- Carries a bladder's gas connection through the top of a 206 bar vessel. Datum: the clamping face inside the top; up is outward.
- The top has an 18.5 mm hole and is 10 mm thick; the inside recess is 31 mm wide and 2 mm deep. The only way inside is a 35 mm mouth at the far end, which the stem passes with the 2 mm thick bladder on it.
- The bladder's neck, 23.6 mm inside, is bonded on below the datum and must be squeezed to 4 mm.
- Outside: a 0.8 mm sheet, a 7 mm high M18x1.5 nut at 25 N m, then a cap on the same thread. The cap is 40 mm deep inside, 16.5 mm wide at its top.
- A standard charging head needs an 8V1 male nipple (ISO 4570). A 5V1 valve core (ISO 20562) goes inside, its pin reaching 21.3 mm deep; a sealing cap adds 3.5 mm above.
- It must stay in if the nut is undone, and oil must not push rubber into the gas passage.
- 4,000 a year.

I make stem and nipple in one piece, turned from C45 bar, so that the valve core is the only joint in the gas passage.

The stem goes in from inside. A 24 mm shoulder stops on the vessel's top, and pressure only pushes it tighter. A flange, 30.5 mm across and 3 thick, sits 4 mm below that shoulder, so tightening the nut can't squeeze the rubber further.

The M18 thread starts inside the hole and ends 28 mm up, which leaves about 10 mm for the cap above the nut. Next comes a 16 mm neck with flats 13 mm across, to hold the stem while the nut is turned. The nipple ends at 47 mm, so the sealing cap stays clear inside the cap.

The passage is 3.9 mm below the core's seat, which frees the pin, and 2 mm over its lowest 17 mm to keep rubber out. Zinc protects the outside; the flange stays bare for the bond.

The model, in build123d:

```python
"""Gas stem, drawn upward from the underside of its flange, 7 mm below the clamping face. It ends in the charging nipple, so that the valve core is the only joint in the gas passage."""

from math import radians, tan
from build123d import *

EDGE, THREAD_LEAD, DRILL_POINT = 0.3, 0.6, 0.3  # broken edges in mm, chamfers of threads in pitches, points of drills in diameters
GAS_D, GAS_P = 7.7, 0.794  # 8V1 (Vg8, 0.305-32) for the charging head, ISO 4570
CORE_D = 5.3
STEM_D = 18
RECESS_H = 2
RUBBER = 2
FLANGE_D = 30.5
FLANGE_H = 3
FLANGE_R = 1
STOP_D = 24
STEM_L = 54
STEM_FLAT_Z = 35
STEM_FLAT_D = 16
STEM_AF = 13
NIPPLE_Z = 43
ORIFICE_D, THROAT_Z = 2, 18  # too fine for oil to push an empty bladder into
CORE_BORE, CORE_THREAD_L, TAPER_AT, TAPER_ANGLE, THROAT_D = 4.6, 7.8, 9.2, 17, 3.9  # core chamber, ISO 20562
TAPER_END = TAPER_AT + (CORE_BORE - THROAT_D) / 2 / tan(radians(TAPER_ANGLE / 2))
STOP_Z = FLANGE_H + RUBBER + RECESS_H


def profile(*corners):
    """A half section through (radius, z) corners; a third number rounds that corner."""
    with BuildSketch(Plane.XZ) as half:
        Polygon(*[c[:2] for c in corners], align=None)
        for r, z, radius in (c for c in corners if len(c) == 3):
            fillet(half.vertices().sort_by_distance((r, z))[0], radius)
    return half.sketch


def boss(d, z0, z1, mode=Mode.ADD):
    with Locations((0, 0, (z0 + z1) / 2)):
        Cylinder(d / 2, z1 - z0, mode=mode)


def bore(d, z0, z1):
    boss(d, z0, z1, Mode.SUBTRACT)


def flats(across, z0, z1):
    with PolarLocations(across, 2), Locations((0, 0, (z0 + z1) / 2)):
        Box(across, across, z1 - z0, mode=Mode.SUBTRACT)


def rims(piece, *places):
    """The circular edges at these (diameter, z)."""
    return [piece.edges().filter_by(GeomType.CIRCLE).sort_by_distance((d / 2, 0, z))[0] for d, z in places]


def core_taper(end, mode=Mode.ADD):
    with Locations((0, 0, end - (TAPER_AT + TAPER_END) / 2)):
        Cone(THROAT_D / 2, CORE_BORE / 2, TAPER_END - TAPER_AT, mode=mode)


with BuildPart() as stem:
    boss(FLANGE_D, 0, FLANGE_H)
    fillet(rims(stem, (FLANGE_D, 0), (FLANGE_D, FLANGE_H)), FLANGE_R)
    boss(STOP_D, FLANGE_H, STOP_Z)
    boss(STEM_D, STOP_Z, STEM_FLAT_Z)
    chamfer(rims(stem, (STEM_D, STEM_FLAT_Z)), (STEM_D - STEM_FLAT_D) / 2)
    boss(STEM_FLAT_D, STEM_FLAT_Z, NIPPLE_Z)
    boss(GAS_D, NIPPLE_Z, STEM_L)
    revolve(profile((0, 0), (ORIFICE_D / 2, 0), (ORIFICE_D / 2, THROAT_Z - DRILL_POINT * (THROAT_D - ORIFICE_D)),
                    (THROAT_D / 2, THROAT_Z), (THROAT_D / 2, STEM_L), (0, STEM_L)), mode=Mode.SUBTRACT)
    core_taper(STEM_L, Mode.SUBTRACT)
    bore(CORE_BORE, STEM_L - TAPER_AT, STEM_L)
    bore(CORE_D, STEM_L - CORE_THREAD_L, STEM_L)
    chamfer(rims(stem, (GAS_D, STEM_L)), THREAD_LEAD * GAS_P)
    chamfer(rims(stem, (ORIFICE_D, 0)), EDGE)
    flats(STEM_AF, STEM_FLAT_Z, NIPPLE_Z)

result = stem.part
```
